Flask sizes change every day in this laboratory, and nobody wants to refit holders. We want the shaker's tray covered with something that holds any flat-bottomed flask and lets it be taken off by hand.

The tray is flat aluminium, 420 mm wide. From its front edge 415 mm are free; behind that a stop hooks over it. It must take sixteen 250 ml flasks, 85 mm across the base, or four 1 litre flasks, 131 mm across. The tray has threads for clamps, which large flasks need at high speed, so each quarter of the covering must come off separately and go back on.

The case to hold is a half-filled 250 ml flask at 550 rpm: 0.25 kg × 41.5 = 10 N sideways, about 40 mm above the base. Temperature is 25 to 65 °C, and the covering is washed in mild detergent. Four quarters to a tray, 1,600 a year.

Friction alone would not do. The flask is tipped by 10 N × 40 mm = 0.4 N·m, while its weight holds it with only 2.5 N × 42.5 mm = 0.1 N·m. The surface has to pull on the glass, so the mat is a tacky rubber. The same tack holds it on the tray, without glue or screws, and lets it be peeled off for washing or for fitting clamps. Whether it holds after many washes is to be tested.

Each mat is 199 mm square. Two flasks of 85 mm take 170 mm of that, so four stand on one mat with room for fingers between them, or one 1 litre flask. Two mats side by side take 398 mm, which fits the 415 mm in front of the stop and leaves a gap to get hold of an edge.

The mat has one thickness, 3 mm, and 5 mm corners, so a steel-rule die cuts it from cast sheet in one stroke.

The part in CadQuery (millimetres):

```python
"""Sticky mat."""

import cadquery as cq

MAT = 199
MAT_T = 3
MAT_R = 5

result = cq.Workplane("XY").rect(MAT, MAT).extrude(MAT_T).edges("|Z").fillet(MAT_R)
```
